Inside a robot's hood, a touch screen and a roof scanner need one carrier that can be wired on the bench and dropped in from above. Three a year. Measure from the middle of a 20 mm crossbar's rear face: x to the robot's left, y to the rear, z up.

- Crossbar: a slot for M5 nuts runs along that face.
- Two posts end at z 240, at x -110 and 35, y 189, each with an M5 thread in its top.
- Screen: bolted with M4 at 75 x 75 mm through two 20 mm struts. The struts' seat leans back 20 degrees; the pattern's centre on it is x -72, y 36.6, z 120.5.
- Scanner: stands on an 84 mm round foot with four M5 on a 66 mm circle, axis at x 0, y 145, underside at z 243. Its lead, with a plug up to 16 mm across, comes down through the middle.
- Scanner and foot weigh 1.2 kg; thresholds shake them with three times that.

One bent sheet can reach all three supports: the crossbar, the slope behind the screen, and the posts. I laser-cut it from 3 mm 5052, which bends without cracking at a 4 mm inside radius. A frame of separate brackets would add joints between scanner and screen, and more to line up.

The strip is 124 mm wide, centred behind the screen. A short leg lies against the crossbar with two M5 screws, 90 mm apart. A 20 degree bend starts the slope, with the four M4 holes, and a 70 degree bend turns it into a level shelf.

The scanner stands to the left of the strip, so the shelf alone widens, to x 50. Scanner and foot then rest wholly on sheet, and the second post gets its hole. The posts just behind the scanner and the slope in front carry the 35 N of a shock; only the widened front corner hangs free.

A 24 mm hole under the scanner passes its plug and takes a grommet.

The model, in CadQuery:

```python
"""Sensor bridge. One bent sheet: it rises from the crossbar behind the screen, and runs back under the roof scanner.

The axes are the brief's, but the origin lies 105 behind the brief's datum and 725 under it.
"""

import math
import cadquery as cq

CLEAR = {2.5: 2.9, 3: 3.4, 4: 4.5, 5: 5.5, 6: 6.6, 8: 9}  # ISO 273 medium
HALF = 10
TOP_BAR_Z = 725
FRONT_POST_Y = -115
MID_POST_Y = 84
ROOF_POSTS_X, ROOF_POST_TOP = (-110, 35), 965
WAY_D = 24
SCREEN_X = -72
SCREEN_LEAN = 20
SCREEN_AT = 107
VESA = 75
BRIDGE_T, BRIDGE_R, BRIDGE_HALF, BRIDGE_KNEE_Z, BRIDGE_SHELF_X, BRIDGE_SCREW_X = 3, 4, 62, 745, 50, 45
SCANNER_Y = 40
SCANNER_D = 85
SCANNER_PCD = 66

LEAN = math.radians(SCREEN_LEAN)
BRIDGE_Y = FRONT_POST_Y + HALF
SCREEN_PLANE = cq.Plane(origin=(SCREEN_X, BRIDGE_Y, BRIDGE_KNEE_Z), xDir=(1, 0, 0), normal=(0, -math.cos(LEAN), math.sin(LEAN)))  # the bridge's sloping face
BRIDGE_TOP_Z = ROOF_POST_TOP + BRIDGE_T
BRIDGE_BACK_Y = MID_POST_Y + HALF
BRIDGE_SHELF_Y = SCANNER_Y - SCANNER_D / 2 - 2

# Corners of the section (y, z), on the outside and the inside of the two bends
INNER_Y, INNER_KNEE_Z = BRIDGE_Y + BRIDGE_T, BRIDGE_KNEE_Z - BRIDGE_T * math.tan(LEAN / 2)
OUTER_BENDS = [(BRIDGE_Y, BRIDGE_KNEE_Z), (BRIDGE_Y + (BRIDGE_TOP_Z - BRIDGE_KNEE_Z) * math.tan(LEAN), BRIDGE_TOP_Z)]
INNER_BENDS = [(INNER_Y, INNER_KNEE_Z), (INNER_Y + (ROOF_POST_TOP - INNER_KNEE_Z) * math.tan(LEAN), ROOF_POST_TOP)]

bridge = (
    cq.Workplane("YZ", origin=(SCREEN_X - BRIDGE_HALF, 0, 0))
    .polyline(
        [(BRIDGE_Y, TOP_BAR_Z - HALF)]
        + OUTER_BENDS
        + [(BRIDGE_BACK_Y, BRIDGE_TOP_Z), (BRIDGE_BACK_Y, ROOF_POST_TOP)]
        + INNER_BENDS[::-1]
        + [(INNER_Y, TOP_BAR_Z - HALF)]
    )
    .close()
    .extrude(2 * BRIDGE_HALF)
)
for bends, radius in ((OUTER_BENDS, BRIDGE_R + BRIDGE_T), (INNER_BENDS, BRIDGE_R)):
    for y, z in bends:
        bridge = bridge.edges(cq.selectors.NearestToPointSelector((SCREEN_X, y, z))).fillet(radius)

shelf = cq.Workplane("XY", origin=(SCREEN_X, BRIDGE_SHELF_Y, ROOF_POST_TOP)).box(
    BRIDGE_SHELF_X - SCREEN_X, BRIDGE_BACK_Y - BRIDGE_SHELF_Y, BRIDGE_T, centered=False
)
bridge = bridge.union(shelf)

# Crossbar screws
bridge = (
    bridge.copyWorkplane(cq.Workplane("XZ", origin=(SCREEN_X, BRIDGE_Y, TOP_BAR_Z)))
    .pushPoints([(-BRIDGE_SCREW_X, 0), (BRIDGE_SCREW_X, 0)])
    .hole(CLEAR[5], BRIDGE_T)
)

# Screen screws
bridge = (
    bridge.copyWorkplane(cq.Workplane(SCREEN_PLANE))
    .center(0, SCREEN_AT)
    .rarray(VESA, VESA, 2, 2)
    .hole(CLEAR[4], BRIDGE_T)
)

# Scanner screws, roof post screws and the cable way
scanner_plane = cq.Workplane("XY", origin=(0, SCANNER_Y, BRIDGE_TOP_Z))
bridge = (
    bridge.copyWorkplane(scanner_plane)
    .polarArray(SCANNER_PCD / 2, 45, 360, 4)
    .hole(CLEAR[5], BRIDGE_T)
    .copyWorkplane(scanner_plane)
    .pushPoints([(x, MID_POST_Y - SCANNER_Y) for x in ROOF_POSTS_X])
    .hole(CLEAR[5], BRIDGE_T)
    .copyWorkplane(scanner_plane)
    .pushPoints([(0, 0)])
    .hole(WAY_D, BRIDGE_T)
)

result = bridge
```
